One end of our gantry floats on a single air bearing, which you are to design. It glides on lapped granite at up to 500 mm/s with a 10 µm film and carries 1,325 N. Keep the mean film pressure between 0.08 and 0.25 MPa. If the air fails, it lands on the stone.

Heights are from the granite. A stud with a 16 mm ball presses down on the pad, which must swivel on it; the ball's centre is at 20 mm. A ring nut, M22 x 1 with 6 mm of thread, keeps the ball in. Its head has to seat 4 mm above the ball's centre. The gantry's underside is at 32 mm, and a guide rail stands 78 mm from the stud's axis.

Clean dry air at 0.5 MPa comes through an M5 push-in fitting with an 8 mm hexagon, from the side. We need 12 a year.

The load and the allowed pressure give the size. At 110 mm diameter the film carries 1,325 N / 9,330 mm² = 0.14 MPa. An 80 mm pad would need 0.27 MPa, over the limit.

Air enters at a 1 mm flat on the rim, 7 mm up, where the fitting's hexagon clears the stone. One 3 mm drilling feeds two 0.6 mm orifices, 66 mm apart. The film at their rims does the throttling: π x 0.6 x 0.01 = 0.02 mm², against 0.28 mm² in the bore. A scribed ring groove, 0.1 mm wide and 0.05 mm deep, spreads the air. It holds only 0.5 mm³ against 93 mm³ in the film, because a roomy groove makes a pad hammer.

The back, at 24 mm, seats the ring nut. A 118° cone takes the ball, so the pad lines itself up with the stone.

It is milled from 7075 and drilled before lapping, so no burr is left in the face. It stays bare: in a landing the soft pad is scratched, not the stone.

The model, in build123d:

```python
"""Large lift pad."""

import math
from build123d import *

UP = (0, 0, 1)
DOWN = (0, 0, -1)
FRONT = (1, 0, 0)
RIGHT = (0, 1, 0)
MIDDLE = [(0, 0)]


def both(*sizes, about=0):
    return sorted(about + side * size for size in sizes for side in (-1, 1))


def row(pitch, count, about=0):
    return [about + pitch * (k - (count - 1) / 2) for k in range(count)]


def grid(us, vs):
    return [(u, v) for u in us for v in vs]


def span(size):
    """A span is (from, to), or one size about zero."""
    return sorted(size) if isinstance(size, (tuple, list)) else (-size / 2, size / 2)


PITCH = {3: 0.5, 4: 0.7, 5: 0.8, 6: 1, 8: 1.25, 10: 1.5, 12: 1.75, 16: 2, 20: 2.5}
PAD_T = 24
PAD_PASSAGE_Z = 7
SMALL_PAD, MEDIUM_PAD, LARGE_PAD, SIDE_PAD = 55, 80, 110, (100, 50)
PADS = {"Small lift pad": SMALL_PAD, "Medium lift pad": MEDIUM_PAD, "Large lift pad": LARGE_PAD, "Side pad": SIDE_PAD[0]}  # lengths
ORIFICE_BORE, ORIFICE_SPREAD, SIDE_GROOVE_D = 0.6, 0.6, 26  # inherent orifices, drilled before lapping: the film at their rims restricts
PAD_GROOVE = (0.1, 0.05)  # a scribed vee that holds 0.6 % of the film's air; a roomier one makes the pad hammer
PAD_FLAT, PAD_PASSAGE_D = 1, 3
BALL_D = 16
BALL_Z = 20
RETAINER_M = 22
RETAINER_Z = (18, 29)
BALL_SEAT_D = 13


def face(out, level, pattern=MIDDLE):
    """Places on the face that looks along out and lies at that coordinate; the pattern gives the other two coordinates."""
    k = [abs(v) for v in out].index(1)
    return [Plane((*p[:k], level, *p[k:]), x_dir=FRONT if k else RIGHT, z_dir=out).location for p in pattern]


def block(x, y, z, mode=Mode.ADD):
    spans = [span(x), span(y), span(z)]
    with Locations(tuple(low for low, _ in spans)):
        Box(*(high - low for low, high in spans), align=Align.MIN, mode=mode)


def drill(places, diameter, depth):
    with Locations(*places):
        Cylinder(diameter / 2, depth, align=(Align.CENTER, Align.CENTER, Align.MAX), mode=Mode.SUBTRACT)


def tap(places, m, depth):
    """Blind tapped holes, drilled three pitches deeper than the thread."""
    drill(places, round(m - PITCH[m], 1), depth + 3 * PITCH[m])
    drill(places, m, depth)


def outline(points, plane):
    """A sketch through points (u, v) or (u, v, corner radius)."""
    with BuildSketch(plane) as sketch:
        Polygon(*[p[:2] for p in points], align=None)
        for u, v, radius in [p for p in points if len(p) == 3]:
            fillet(sketch.vertices().sort_by_distance((u, v, 0))[0], radius)
    return sketch.sketch


def turned(profile, mode=Mode.ADD):
    """An outline (radius, z), revolved about z."""
    revolve(outline(profile, Plane.XZ), Axis.Z, mode=mode)


def disc(diameter, z, edge):
    """Both its edges are chamfered."""
    (low, high), radius = span(z), diameter / 2
    turned([(0, low), (radius - edge, low), (radius, low + edge), (radius, high - edge), (radius - edge, high), (0, high)])


def orifices(pad):
    return grid(row(ORIFICE_SPREAD * PADS[pad], 2), [0])


def pad_grooves(pad):
    """(x, diameter) of the rings that spread the air; a side pad has one for each orifice, which stiffens it against rocking."""
    spread = ORIFICE_SPREAD * PADS[pad]
    return grid(both((spread - SIDE_GROOVE_D) / 2), [SIDE_GROOVE_D]) if pad == "Side pad" else [(0, spread)]


def pad_port(pad):
    return face(FRONT, PADS[pad] / 2 - PAD_FLAT * (pad != "Side pad"), [(0, PAD_PASSAGE_Z)])


def pad_features(pad):
    """One drilling feeds the orifices in the face; the back has a cone for the ball and a thread for its retainer."""
    radius, port = BALL_SEAT_D / 2, pad_port(pad)
    apex = BALL_Z - BALL_D / 2 / math.sin(math.radians(59))
    turned([(0, apex), (radius, apex + radius / math.tan(math.radians(59))), (radius, PAD_T), (0, PAD_T)], Mode.SUBTRACT)
    drill(face(UP, PAD_T), RETAINER_M, PAD_T - RETAINER_Z[0] + 1.5)
    drill(face(UP, PAD_T), RETAINER_M - 1, PAD_T - RETAINER_Z[0] + 3.1)
    tap(port, 5, 6)
    drill(port, PAD_PASSAGE_D, port[0].position.X - orifices(pad)[0][0] + 3)
    drill(face(DOWN, 0, orifices(pad)), ORIFICE_BORE, PAD_PASSAGE_Z)
    for x, diameter in pad_grooves(pad):
        vee = [*grid(row(PAD_GROOVE[0], 2, x + diameter / 2), [0]), (x + diameter / 2, PAD_GROOVE[1])]
        revolve(outline(vee, Plane.XZ), Axis((x, 0, 0), UP), mode=Mode.SUBTRACT)


pad = "Large lift pad"

radius = PADS[pad] / 2
with BuildPart() as part:
    disc(2 * radius, (0, PAD_T), 0.5)
    block((radius - PAD_FLAT, radius), 2 * radius, (0, PAD_T), Mode.SUBTRACT)
    pad_features(pad)

result = part.part
```
